The chain drive on a shredder's side wall is boxed in by a bent rim and a flat lid. This piece closes the box from below.

Datum: the main shaft's axis, at the wall's outer face.
- The lid lies 197 mm out from the wall.
- The rim's front panel ends 280 mm below; its inner face is 485 ahead.
- The rim's rear panel has its lower outer corner 246 behind and 78 below. The panel is 3 mm thick and leans 25° forward.
- A chain runs round the axis at a radius of 181 mm. Another runs at 144 mm about a point 312 ahead and 123 below.
- Nothing may hang lower than 280 mm below the axis.
- It becomes one piece with the rim, and keeps out hands, stones and stubble.
- 50 a year.

The floor has to pass under two chain circles without hanging below the wall, so I run it level under the front one and then up at 30° behind. One fold in 3 mm DC01 sheet does that: about 380 mm level and 402 mm sloping, with a 3 mm inside radius.

The level part has its underside on the 280 mm limit and clears the front chain by 10 mm. The slope's inner face lies 187 mm from the main axis, 6 mm outside the chain there.

The width of 197 mm fills the space from wall to lid. Both ends stop inside the rim's panels, with 0.2 mm to spare at the rear, so the tray drops in. Its ends meet the panels edge-on and are welded inside the two corners, where no bead hangs below the 280 mm limit. Laser cutting and one fold need no tool of their own.

CAD program (CadQuery, mm):

```python
"""Guard tray."""

import math
import cadquery as cq


def polar(r, angle, about=(0, 0)):
    return (about[0] + r * math.cos(math.radians(angle)), about[1] + r * math.sin(math.radians(angle)))


def heading(p, q):
    return math.degrees(math.atan2(q[1] - p[1], q[0] - p[0]))


def meet(p, a, q, b):
    """Where the line through p at angle a crosses the line through q at angle b."""
    return polar(math.dist(p, q) * math.sin(math.radians(b - heading(p, q))) / math.sin(math.radians(b - a)), a, p)


PULLEY_W = 78
WIDTH = 1200
WALL_T = 12
OUTER = WIDTH / 2 + WALL_T
FRONT = -488
SILL = -280
REAR_LEAN = 25
REAR_OFFSET = 190


def rear(s, out=0):
    return polar(s, 90 + REAR_LEAN, polar(REAR_OFFSET + out, REAR_LEAN))


PULLEY_START = 717
PULLEY_END = PULLEY_START + PULLEY_W
GUARD_T = 3
GUARD_BEND = 3
GUARD_END = PULLEY_END + 14
GUARD_UNDER = 30
GUARD_CORNER = meet(polar(REAR_OFFSET, GUARD_UNDER - 90), GUARD_UNDER, rear(0), 90 + REAR_LEAN)
GUARD_HEEL = meet((0, SILL), 0, GUARD_CORNER, GUARD_UNDER)
TRAY_PATH = [(FRONT + GUARD_T, SILL), GUARD_HEEL, polar(-GUARD_T - 0.2, GUARD_UNDER, GUARD_CORNER)]
GUARD_W = GUARD_END - OUTER

# Upper face of the sheet
TOP_START = (FRONT + GUARD_T, SILL + GUARD_T)
TOP_END = polar(GUARD_T, GUARD_UNDER + 90, TRAY_PATH[-1])
TOP_HEEL = meet(TOP_START, 0, TOP_END, GUARD_UNDER)

tray = (
    cq.Workplane("XY")
    .polyline(TRAY_PATH + [TOP_END, TOP_HEEL, TOP_START])
    .close()
    .extrude(GUARD_W)
)

# Bend: outside radius below, inside radius above
for corner, radius in ((GUARD_HEEL, GUARD_BEND + GUARD_T), (TOP_HEEL, GUARD_BEND)):
    tray = (
        tray.edges("|Z")
        .edges(cq.selectors.NearestToPointSelector((*corner, GUARD_W / 2)))
        .fillet(radius)
    )

result = tray
```
